A lift's moving post, Ø20 mm, hangs beside the column and ends in an M10 thread. The part at its lower end does two jobs. It trips two inductive switches, whose sensing faces lie 19 mm from the post's axis and which see steel at up to 5 mm; their screw heads stand 1.65 mm out of those faces. After a switch trips, the lift may run on by 4 mm. The part also holds up a loose plastic stop sleeve, 21 mm inside and 30 mm outside, which the lift presses against a fixed lug with up to 2,200 N at the top of its stroke. The column's tube is 26 mm from the post's axis. One is needed per machine, 100 a year.

The switches need steel close by, from whichever side they look, so a plain round disc is enough and needs no alignment. It is turned from Ø32 bar. That leaves 3 mm to the sensing faces, inside their 5 mm range, and 1.35 mm to the screw heads. It is 16 mm long, so it still covers a switch after the 4 mm of overrun.

An 11 mm hole takes an M10 screw into the post. The disc stands out 6 mm round the post, and the stop sleeve rests on that shoulder over its full width. At 2,200 N the sleeve bears on 360 mm², or 6 N/mm², and the screw sees about 38 N/mm². The two outer edges have 0.5 mm chamfers. Zinc plating keeps it from rusting.

The model, in CadQuery:

```python
"""Limit dog. Trips the limit switches, and carries the stop sleeve."""

import cadquery as cq

CLEAR = {3: 3.4, 4: 4.5, 5: 5.5, 6: 6.6, 8: 9.0, 10: 11.0, 12: 13.5}
BREAK = 0.5  # lead-in chamfers
DOG_D = 32
DOG_L = 16

dog = (
    cq.Workplane("XY")
    .circle(DOG_D / 2)
    .circle(CLEAR[10] / 2)
    .extrude(DOG_L)
    .edges(cq.selectors.RadiusNthSelector(-1))
    .chamfer(BREAK)
)

result = dog
```
